- Spindle that turns a glue needle's arm; 400 a year.
- z = 0 is the underside of the lower bearing.
- Bearings: 6002, bore 15, 9 wide, undersides at z 0 and 171.4, in a tube with a 30 bore.
- Above the upper one, on a 12 bore: collar, stop dog from z 192.5, toothed pulley, sensor disc to z 219.2, then an M12 x 1 nut, 6 high. Dog, pulley and disc are driven by a flat 5 from the axis, facing right.
- Below: an arm clamp with a 14 bore, z −58 to −22. It presses a flat 6 from the axis, facing front.
- Loads: 1.6 N m. If the needle strikes, 190 N sideways at z −185; the shaft must stay straight.
- Glue and solvent reach the lower end.

A strike is what sizes the shaft. Just under the lower bearing it gives 190 x 185 = 35 N m, and in 14 mm that is 130 N/mm². I use 420 stainless bright bar, tempered to a yield of 500, which leaves a wide margin for a harder knock and resists solvent.

The bar is 18 mm, and stays so between the bearings: each end of the body is a shoulder for an inner ring. Both ends are turned down on a centre, to 15.01 for the press-fitted rings, 14 below and 12 above. The upper seat ends 0.5 short of the bearing's top, so the nut clamps the stack on the ring and not on the shaft.

Two flats are then milled, at right angles: one for dog, pulley and disc, one for the clamp. The shaft is 307 long and ends 22 below the clamp.

The model, in CadQuery:

```python
"""R shaft. Here z = 0 is 187 above the lower bearing's underside; x points right and y back."""

import cadquery as cq

PILOT_DEEP = 2
Z_RUN_AT, Z_RUN_IDLER = 60, -99
Z_MID = 613
FORK_BACK = 22
FORK_GAP = 7
CLAMP_X = -6  # the Z belt's clamp, not the arm's
HEAD_PLATE_T = 8
HEAD_LOW = Z_MID + Z_RUN_IDLER - FORK_BACK - FORK_GAP
PLATFORM_LOW = -7
PLATFORM_TOP = 5
PLATFORM_MID = (PLATFORM_LOW + PLATFORM_TOP) / 2
R_Z = Z_MID + Z_RUN_AT + CLAMP_X - PLATFORM_MID
R_HOUSING_TOP, R_HOUSING_LOW = PLATFORM_LOW + PILOT_DEEP, HEAD_LOW - HEAD_PLATE_T - R_Z  # the ends of the bearings' tube
R_BEARING_BORE = 15
R_BEARING_W = 9
WAVE_H = 1.6
R_UPPER, R_LOWER = R_HOUSING_TOP - WAVE_H - R_BEARING_W, R_HOUSING_LOW + 4  # the bearings' undersides
R_PULLEY_UP = 10.5
R_VANE_UP = 31
DOG_T = 5
R_COLLAR_LOW = R_UPPER + R_BEARING_W
SHAFT_D, SHAFT_BODY_D, JOURNAL_D, SHAFT_END_Z = 14, 18, 12, 401
GRIP_TOP = 459
ARM_TOP = 423
LEAD_IN = 0.5


def span(size):
    return size if isinstance(size, tuple) else (-size / 2, size / 2)


def block(x, y, z):
    """A box; each size is a pair of limits, or a length about 0."""
    limits = [span(x), span(y), span(z)]
    low_corner = tuple(a for a, b in limits)
    return cq.Workplane("XY", origin=low_corner).box(*(b - a for a, b in limits), centered=False)


def turned(*profile):
    """A body of revolution about z through (diameter, z) points."""
    return (
        cq.Workplane("XZ")
        .polyline([(d / 2, z) for d, z in profile])
        .close()
        .revolve(360, (0, 0), (0, 1))
    )


SHAFT_TOP = R_VANE_UP + 9
SHAFT_LOW = SHAFT_END_Z - R_Z
SHAFT_SEAT_D = R_BEARING_BORE + 0.01  # m5
SHAFT_SEATS = ((R_LOWER - 1, R_LOWER + R_BEARING_W), (R_UPPER, R_COLLAR_LOW - 0.5))  # for the bearings
HUB_FLAT, HUB_FLAT_ZS = JOURNAL_D / 2 - 1, (R_PULLEY_UP - DOG_T - 1, SHAFT_TOP)  # for the dog, the pulley's set screw and the vane
GRIP_FLAT, GRIP_FLAT_ZS = 1 - SHAFT_D / 2, (ARM_TOP - 0.1 - R_Z, GRIP_TOP + 0.1 - R_Z)  # for the clamp cap

d, j, seat, body = SHAFT_D, JOURNAL_D, SHAFT_SEAT_D, SHAFT_BODY_D
(foot, low), (high, neck) = SHAFT_SEATS
shaft = (  # M12 x 1 at the top for the lock nut
    turned((0, SHAFT_LOW), (d - 2, SHAFT_LOW), (d, SHAFT_LOW + 1), (d, foot), (seat, foot + LEAD_IN), (seat, low), (body, low),
           (body, high), (seat, high), (seat, neck - LEAD_IN), (seat - 1, neck), (j, neck), (j, SHAFT_TOP - 1), (j - 2, SHAFT_TOP), (0, SHAFT_TOP))
    .cut(block((HUB_FLAT, j), j, HUB_FLAT_ZS))
    .cut(block(d, (-d, GRIP_FLAT), GRIP_FLAT_ZS))
)

result = shaft
```
